One phase of a voltage stabilizer comes out as a loaded shelf, 30 kg, lifted on four hooks. Datum: middle of its top; x right, y rear.

It slides in from the rear between posts 376 mm apart, onto runners 25 mm down with M6 threads at (±176,216). Two uprights stand before it at y -206; M6 bolts enter from the front at x ±173, 14 mm down, where no hand reaches behind.

It carries a 15 kg regulator (four M6 at x -60±30, y -70±20; leads through the middle and at (163,-60)), an 11.5 kg transformer (M8, (78,94)) and an insulator (M6, (166,150)).

Tapping screws: 4.2 mm at (125,-144), (125,-68), (91,-26), (143,-26), (-122,73.5), (-122,194.5), and behind at x -19 and 89, 14 mm down; 3.5 mm at (-66,176); 2.9 mm at (125,-196), (125,-156).

Separate sections stiffen it underneath. Leads are tied and clipped to it. Make 4,500 a year.

The shelf is a drawer and a mounting plate in one. I make it as a pan, 370 x 412 mm, laser cut and folded from 1.21 mm steel and powder coated.

Its flanges point down 25 mm. The side ones slide on the runners by their edges, and the width leaves 3 mm to each post. The rear flange turns outward again as a foot, 18 mm deep, so its bolts drop in from above at the open rear. Slots of 10 x 8 mm let the shelf settle against the front uprights before they are tightened.

The front flange has 8.7 mm holes for pressed-in nuts, since nobody can hold a loose one there. The regulator's four bolts get the same nuts.

Regulator and transformer lie diagonally and balance within 2 mm of the middle. Four 12 mm hook holes at x ±165, y ±185 therefore share the weight almost evenly.

Leads pass through two 20 mm holes with grommets. Pairs of small slots take cable ties, and pilot holes in the sides take clips.

The model, in build123d:

```python
"""Shelf. A pan whose rear flange is turned out again as a foot."""

from math import acos, tan
from build123d import *

SHEET = 1.21
RELIEF = 1.5  # slot beside a flange that ends inside its blank
CORNER_GAP = 0.2
FINE_PILOT, SMALL_PILOT, PILOT = 2.3, 2.7, 3.2  # for tapping screws 2.9, 3.5 and 4.2
CLEAR = {3: 3.4, 4: 4.5, 5: 5.5, 6: 6.6, 8: 9}
CLINCH_HOLE = 8.7
SHELF_W = 370
SHELF_D = 412
SHELF_H = 25
SHELF_BOLT_X = 173
SHELF_BOLT_DROP = 14
RUNNER_L = 428
SHELF_FOOT, FOOT_BOLT, FOOT_SLOT = 18, (176, SHELF_D / 2 + 10), (10, 8)
RUNNER_Y = SHELF_D / 2 + SHELF_FOOT - RUNNER_L / 2
SLING_HOLE, SLING_GRID = 12, (330, 370)  # for four hooks; a shelf weighs 30 kg with all that is on it
REGULATOR_AT, COMPENSATOR_AT = (-60, -70), (78, 94)
CONTROL_AT, SAMPLE_AT, BOARD_AT, WIRE_HOLE_AT = (125, -106), (125, -176), (117, -2), (163, -60)
STRIP_AT, FUSE_AT, INSULATOR_AT = (-122, 134), (-66, 176), (166, 150)
GROMMET_D = 20
TIE_BOLT_GRID = (60, 40)
SAMPLE_SCREW = 20
STRAP_SCREW = 38
BRACKET_SCREW = (26, -24)
WAYS, STRIP_WAYS, WAY_PITCH = 8, 6, 17
BLOCK_WALL, BLOCK_HOLE, BLOCK_EAR = 3.5, 9.5, 16  # beyond the last way
BLOCK_SIZES = {ways: [ways * WAY_PITCH + 2 * beyond for beyond in (BLOCK_WALL, BLOCK_HOLE, BLOCK_EAR)] for ways in (WAYS, STRIP_WAYS)}
STRIP_SCREW = BLOCK_SIZES[STRIP_WAYS][1] / 2
FAN_X = 35
FAN_FOOT_SCREW = 54
RUNNER_CLIP_Y = [-110, 0, 110]
TIE_SLOT, TIE_SLOT_PITCH = (6, 2.5), 12
SHELF_TIES = {"mains front": (66, -55, 105), "mains middle": (-8, 62, 135), "mains rear": (-30, 112, 90), "fan": (-52, 192, 180),
              "board": (86, -66, 90), "motor": (101, -78, 0), "brush middle": (-50, 56, 180), "brush left": (-145, 56, 180), "coils": (160, -135, 90)}
UP = (Align.CENTER, Align.CENTER, Align.MIN)
SIDES = (-1, 1)
CORNERS = [(sx, sy) for sy in SIDES for sx in SIDES]  # front left, front right, rear left, rear right


def left_of(heading):
    return Vector(-heading.Y, heading.X)


def folded(plane, points, t, radius=None):
    """Section of sheet that is bent along the points; the metal lies left of their way."""
    line = [Vector(*p) for p in points]
    ways = [(b - a).normalized() for a, b in zip(line, line[1:])]
    with BuildSketch(plane) as section:
        with BuildLine():
            for offset in (0, t):
                here = line[0] + left_of(ways[0]) * offset
                for corner, before, after in zip(line[1:], ways, ways[1:]):
                    outside = before.cross(after).Z > 0
                    setback = ((radius or t) + t * outside) * tan(acos(before.dot(after)) / 2)
                    start = corner - before * setback + left_of(before) * offset
                    Line(here, start)
                    here = corner + after * setback + left_of(after) * offset
                    TangentArc(start, here, tangent=before)
                Line(here, line[-1] + left_of(ways[-1]) * offset)
            for end in (0, -1):
                Line(line[end], line[end] + left_of(ways[end]) * t)
        make_face()
    return section.sketch


def pan(length, width, height, t):
    """Sheet with its face on z = 0 and four flanges turned down, which meet corner to corner."""
    with BuildPart() as sheet:
        for plane, span, run in ((Plane.XZ, length, width), (Plane.YZ, width, length)):
            path = [(span / 2, -height), (span / 2, 0), (-span / 2, 0), (-span / 2, -height)]
            extrude(folded(plane, path, t), amount=run / 2 - 2 * t - CORNER_GAP, both=True)
            with BuildSketch(plane):
                with Locations(*[(s * (span - t) / 2, -height) for s in SIDES]):
                    Rectangle(t, height - 2 * t - CORNER_GAP, align=UP[1:])
            extrude(amount=run / 2 - t - CORNER_GAP, both=True)
    return sheet.part


def tie_slots(bridges):
    """Two slots for a cable tie at each (x, y, way of the bundle)."""
    with BuildSketch() as slots:
        with Locations(*[Location((x, y), angle) for x, y, angle in bridges.values()]):
            with GridLocations(0, TIE_SLOT_PITCH, 1, 2):
                SlotOverall(*TIE_SLOT)
    return slots.sketch


TIE_BOLTS = [(i * TIE_BOLT_GRID[0] / 2, j * TIE_BOLT_GRID[1] / 2) for i, j in CORNERS]
SHELF_SCREWS = [(CONTROL_AT[0], CONTROL_AT[1] + s * STRAP_SCREW) for s in SIDES] + [(BOARD_AT[0] + s * BRACKET_SCREW[0], BOARD_AT[1] + BRACKET_SCREW[1]) for s in SIDES]
STRIP_SCREWS = [(STRIP_AT[0], STRIP_AT[1] + s * STRIP_SCREW) for s in SIDES]
SAMPLE_SCREWS = [(SAMPLE_AT[0], SAMPLE_AT[1] + s * SAMPLE_SCREW) for s in SIDES]

blank, rear = pan(SHELF_W, SHELF_D, SHELF_H, SHEET), SHELF_D / 2 - SHEET
holes = [(GROMMET_D, [REGULATOR_AT, WIRE_HOLE_AT]), (CLEAR[8], [COMPENSATOR_AT]), (CLEAR[6], [INSULATOR_AT]), (PILOT, [*SHELF_SCREWS, *STRIP_SCREWS]),
         (SMALL_PILOT, [FUSE_AT]), (FINE_PILOT, SAMPLE_SCREWS), (CLINCH_HOLE, [Vector(REGULATOR_AT) + bolt for bolt in TIE_BOLTS])]
with BuildPart() as shelf:
    add(blank)
    with Locations((0, rear, -SHELF_H)):
        Box(SHELF_W, SHEET, 2 * SHEET + RELIEF, align=(Align.CENTER, Align.MIN, Align.MIN), mode=Mode.SUBTRACT)
    foot = [(rear, -SHELF_H / 2), (rear, -SHELF_H), (SHELF_D / 2 + SHELF_FOOT, -SHELF_H)]
    extrude(folded(Plane.YZ, foot, SHEET), amount=SHELF_W / 2 - 2 * SHEET - CORNER_GAP, both=True)
    with BuildSketch(Plane.XY.offset(-SHELF_H)):
        with Locations(*[(s * FOOT_BOLT[0], FOOT_BOLT[1]) for s in SIDES]):
            SlotOverall(*FOOT_SLOT, rotation=90)
    extrude(amount=SHEET, mode=Mode.SUBTRACT)
    for diameter, places in holes:
        with Locations(*places):
            Hole(diameter / 2)
    with GridLocations(*SLING_GRID, 2, 2):
        Hole(SLING_HOLE / 2)
    with Locations(*[Location((s * SHELF_BOLT_X, -SHELF_D / 2, -SHELF_BOLT_DROP), (90, 0, 0)) for s in SIDES]):
        Hole(CLINCH_HOLE / 2, SHEET)
    with Locations(*[Location((0, RUNNER_Y + y, -SHELF_BOLT_DROP), (0, 90, 0)) for y in RUNNER_CLIP_Y[:2]]):
        Hole(PILOT / 2)
    extrude(tie_slots(SHELF_TIES), amount=-SHEET, mode=Mode.SUBTRACT)
    with Locations(*[Location((FAN_X + s * FAN_FOOT_SCREW, SHELF_D / 2, -SHELF_BOLT_DROP), (-90, 0, 0)) for s in SIDES]):
        Hole(PILOT / 2, SHEET)

result = shelf.part
```
